Each rotor arm of a camera drone slides into the hub and must lock there by itself, and come out again without tools. Design the piece that locks it.

Datum: x runs outward from the hub's centre along the arm; z = 0 is the top of the hub's 2 mm top plate, whose rim is at x = 118.
- Bosses under the plate, at x = 83.4, y = ±13, take 2.9 mm tapping screws.
- The plate has a port at x = 109, 4 mm along x and 12.5 mm across.
- Under it the arm has a slot 10 mm wide. Its catch face starts at x = 109.8 and leans 15° back under, toward the hub. A 22° ramp on the arm leads up to it.
- Screw heads of 5.5 mm stand at x = 113, y = ±20.6.
- Hold 75 N of outward pull: the aircraft lifted by one arm.
- Release with one finger, under 15 N.
- Outdoor use; 6,000 a year.

The lock has to snap in, hold a pull and lift with a finger. One sprung leaf does all three, so I stamp it from 0.5 mm 301 spring steel in a progressive die, which 6,000 a year pays for.

The root is 35 mm wide for the two screws; the leaf narrows to 16 mm and passes between the outer screw heads. A 9 mm tooth is lanced from it and bent down by 105°. It hooks back under the leaning catch, so a pull draws it in instead of camming it out. It reaches about 2.4 mm into the slot.

To clear the arm the tooth lifts some 2.5 mm on 21 mm of free leaf: 1.5 × 0.5 × 2.5 / 21² = 0.43 % strain, or about 800 MPa. Plain stainless would stay bent. The leaf is set down by 0.5°, so it presses on the plate and doesn't rattle.

The end turns up by 35° as a finger tab with rounded corners. From there, about 9 N frees the tooth.

The part in FreeCAD (millimetres):

```python
"""Arm latch. A spring leaf with a finger tab; the tooth that is lanced from it drops through the top plate into the arm."""

import math
import FreeCAD as App
import Part
from FreeCAD import Vector


def both_sides(half):
    return [(x, -y) for x, y in half] + half[::-1]


LATCH_SCREWS = [(83.4, -13), (83.4, 13)]
LATCH_T, LATCH_R, LATCH_HOLE, LATCH_SET_X, LATCH_SET = 0.5, 2, 3, 93, 0.5  # the leaf is set down, and presses on the top plate
TOOTH_X, TOOTH_BEND, TOOTH_L, TOOTH_W, TAB_X, TAB_BEND, TAB_L = 108, 105, 1.8, 9, 117, 35, 14
LATCH_WINDOW = (8, 11)
LATCH_HALF = [(79, 17.5), (87, 17.5), (91, 8), (135, 8)]


def outline(points, height):
    """A prism on a polygon, half of it below the XY plane."""
    corners = [Vector(x, y, -height / 2) for x, y in points]
    return Part.Face(Part.makePolygon(corners + corners[:1])).extrude(Vector(0, 0, height))


def along(angle):
    return Vector(math.cos(angle), 0, math.sin(angle))


def across(angle):
    return Vector(-math.sin(angle), 0, math.cos(angle))


def latch_side(x, angle, length, width):
    """The leaf from the side: flat from its root, set down a little, bent at x, and straight on."""
    root, r = Vector(LATCH_HALF[0][0], 0, LATCH_T / 2), LATCH_R + LATCH_T / 2
    start, end = math.radians(-LATCH_SET), math.radians(angle - LATCH_SET)
    middle = (start + end) / 2
    turn = math.copysign(r, angle)
    foot = Vector(LATCH_SET_X, 0, root.z)
    leaf = foot + along(start) * (x - LATCH_SET_X)
    centre = leaf + across(start) * turn

    def face_points(d):
        """The points of one face of the leaf, from root to tip, at d from its middle."""
        bend = [centre + across(a) * (d - turn) for a in (start, middle, end)]
        return [
            root + Vector(0, 0, d),
            foot + across(start / 2) * (d / math.cos(start / 2)),
            *bend,
            bend[-1] + along(end) * length,
        ]

    top, bottom = face_points(LATCH_T / 2), face_points(-LATCH_T / 2)
    strip = Part.Face(Part.Wire([
        Part.LineSegment(top[0], top[1]).toShape(),
        Part.LineSegment(top[1], top[2]).toShape(),
        Part.Arc(top[2], top[3], top[4]).toShape(),
        Part.LineSegment(top[4], top[5]).toShape(),
        Part.LineSegment(top[5], bottom[5]).toShape(),
        Part.LineSegment(bottom[5], bottom[4]).toShape(),
        Part.Arc(bottom[4], bottom[3], bottom[2]).toShape(),
        Part.LineSegment(bottom[2], bottom[1]).toShape(),
        Part.LineSegment(bottom[1], bottom[0]).toShape(),
        Part.LineSegment(bottom[0], top[0]).toShape(),
    ]))
    strip.translate(Vector(0, -width / 2, 0))
    return strip.extrude(Vector(0, width, 0))


blank = outline(both_sides(LATCH_HALF), 40)
inside = [e for e in blank.Edges if abs(e.CenterOfMass.x - LATCH_HALF[2][0]) < 0.01]
blank = blank.makeFillet(1.5, inside)

latch = latch_side(TAB_X, TAB_BEND, TAB_L, 40).common(blank).removeSplitter()
tab_corners = [e for e in latch.Edges if e.Length < 2 * LATCH_T and e.CenterOfMass.x > TAB_X + TAB_L / 2]
latch = latch.makeFillet(3, tab_corners)

window = Part.makeBox(LATCH_WINDOW[0], LATCH_WINDOW[1], 4, Vector(TOOTH_X - 0.8, -LATCH_WINDOW[1] / 2, -2))
latch = latch.cut(window)
latch = latch.fuse(latch_side(TOOTH_X, -TOOTH_BEND, TOOTH_L, TOOTH_W)).removeSplitter()
for x, y in LATCH_SCREWS:
    latch = latch.cut(Part.makeCylinder(LATCH_HOLE / 2, 4, Vector(x, y, -2)))

result = latch
Part.show(result)
```
